We need a cantilevered mount for the upper eye of a shock absorber on a tracked robot. There are six on each machine, so 1,200 a year.

Measure from the outer face of the side plate. That plate is 12 mm aluminium with a 20 mm bored hole, and can be reached from behind. The absorber's eye has a 16 mm bore and is 24 mm wide, with its middle 79 mm out from the plate. It swings a few degrees as the suspension works, and it must come off from the outer end with hand tools.

The worst load is a blow on a front wheel: 2 kN at 136 mm from the pivot, with the absorber acting at 78 mm, gives 3.5 kN square to the stub. Mud and water reach it.

A load of 3.5 kN at 79 mm puts 276 N m on the plate. The stub therefore stands on a 38 mm foot. To hold that foot down at its edge takes 276 / 0.019 = 14.5 kN, which is a job for an M12 screw from behind. A 20 mm spigot, 11.5 mm long, centres it and ends short of the plate's back, so the screw clamps the plate. Its 18 mm head would pass into the hole, so it bears on a heavy washer, 35 mm across and 5 mm thick.

From 25 mm out the body tapers to 23 mm, as the moment falls. The eye turns on a 15.92 mm journal, 24.4 mm long, which leaves 0.4 mm of side play. At the journal's root the bending stress is 3.5 kN × 12.2 mm over a 15.92 mm section, or 108 MPa. An M8 thread in the end takes the screw and washer that keep the eye on.

The material is 42CrMo4, turned in two chuckings and nickel-plated against rust.

CAD program (CadQuery, mm):

```python
"""Shock stub."""

from math import radians, tan
import cadquery as cq

HULL_X = 164
TRACK_X = 255
FRAME_T = 12
FRAME_X = HULL_X + FRAME_T
PIN_D = 16
SHORT = 0.5
SPIGOT_D, SPIGOT_L = 20, FRAME_T - SHORT
RUN = 0.08
PLATED = 0.05
EYE_W = 24
THREAD_PITCH = {3: 0.5, 4: 0.7, 5: 0.8, 6: 1, 8: 1.25, 10: 1.5, 12: 1.75, 16: 2}
TAP_DRILL = {3: 2.5, 4: 3.3, 5: 4.2, 6: 5, 8: 6.8, 10: 8.5, 12: 10.2, 16: 14}


def blind(d, depth, mouth, way):
    """A blind tapped hole that enters at height mouth and runs up (way 1) or down (way -1): the thread, three pitches of core hole and the drill's point."""
    core, floor = TAP_DRILL[d] / 2, depth + 3 * THREAD_PITCH[d]
    plane = cq.Plane(origin=(0, 0, mouth), xDir=(1, 0, 0), normal=(0, -way, 0))
    return (
        cq.Workplane(plane)
        .polyline([(0, 0), (d / 2, 0), (d / 2, depth), (core, depth), (core, floor), (0, floor + core * tan(radians(20)))])
        .close()
        .revolve(360, (0, 0), (0, 1))
    )


STUB_THREAD = 28
EYE_THREAD = 17
CHAMFER = 0.5


def make_shock_stub():
    shoulder = TRACK_X - EYE_W / 2 - 0.2 - FRAME_X
    end = shoulder + EYE_W + 0.4
    spigot_r = (SPIGOT_D - PLATED) / 2
    pin_r = (PIN_D - RUN) / 2
    profile = [
        (0, -SPIGOT_L),
        (spigot_r - CHAMFER, -SPIGOT_L),
        (spigot_r, -SPIGOT_L + CHAMFER),
        (spigot_r, 0),
        (38 / 2 - CHAMFER, 0),
        (38 / 2, CHAMFER),
        (38 / 2, 25),
        (23 / 2, shoulder),
        (pin_r, shoulder),
        (pin_r, end - CHAMFER),
        (pin_r - CHAMFER, end),
        (0, end),
    ]
    return (
        cq.Workplane("XZ")
        .polyline(profile)
        .close()
        .revolve(360, (0, 0), (0, 1))
        .cut(blind(12, STUB_THREAD, -SPIGOT_L, 1))
        .cut(blind(8, EYE_THREAD, end, -1))
    )


result = make_shock_stub()
```
